The alternator of our 2,000 kVA container generating set stands on two long steel foot plates. Three upright pieces a side join these plates to its round steel shell, and I need that piece.

Measured from the shaft's axis, the shell is 1,010 mm across and 12 mm thick. The foot plate's top lies 475 mm below, and the plate runs from 410 to 610 mm aside. The pieces stand 480 mm apart along the shaft.

The worst load is a 2 g transport shock along the shaft. By estimate it puts 17 kN on each piece: 10.6 t of engine and alternator x 2 x 9.81 / 8 mounts x 4 mounts / 6 pieces.

The alternator is also slung by these pieces, and two earth leads with M10 lugs end on one of them. Make all 360 a year alike.

The piece joins a curve to a flat, so one flat plate across the shaft does it. I cut it by laser from 20 mm S235, which welds readily to shell and foot.

- **Shell edge:** an arc of 505 mm radius gives a weld about 430 mm long and spreads the load over the 12 mm shell.
- **Foot edge:** 180 mm on a 200 mm plate leaves 10 mm a side for the weld.
- **Thickness:** the lengthwise shock bends the plate across its thin direction. The middle of the shell's weld lies 214 mm above the foot. With both ends held, 17,000 x 214 / 2 / (180 x 20² / 6) = 152 MPa, below the 225 MPa yield of S235 at this thickness.
- **Sling:** a 50 mm hole with 55 mm of plate outside it.
- **Earth:** two M10 threads, 70 mm apart and 35 mm above the foot. Only one piece uses them, but all six have them, so any piece fits any place.

The part in CadQuery (millimetres):

```python
"""Foot gusset."""

import cadquery as cq


def about(middle, width):
    return (middle - width / 2, middle + width / 2)


def grid(us, vs):
    return [(u, v) for u in us for v in vs]


FOOT_Z = -500  # underside of the engine's and the alternator's feet
FOOT_THICK = 25
SHELL_D = 1010
STATOR_FOOT = (1000, 200)
STATOR_FOOT_Y = 510
GUSSET_THICK = 20
GUSSET_EARTHS = grid((-565, -495), [-440])  # tapped for the earth leads
EARTH_BOLT = (10, 16)


(outer, inner), foot = about(-STATOR_FOOT_Y, STATOR_FOOT[1] - 20), FOOT_Z + FOOT_THICK
result = (
    cq.Workplane("YZ")
    .workplane(offset=-GUSSET_THICK / 2)
    .polyline([(outer, foot), (inner, foot), (-250, -400), (-480, -60), (-520, -60), (outer, -260)])
    .close()
    .extrude(GUSSET_THICK)
    .pushPoints([(0, 0)])
    .circle(SHELL_D / 2)
    .cutBlind(GUSSET_THICK)
    .pushPoints([(-520, -300)])
    .circle(50 / 2)  # for a sling
    .cutBlind(GUSSET_THICK)
    .pushPoints(GUSSET_EARTHS)
    .circle(EARTH_BOLT[0] / 2)
    .cutBlind(GUSSET_THICK)
)
```
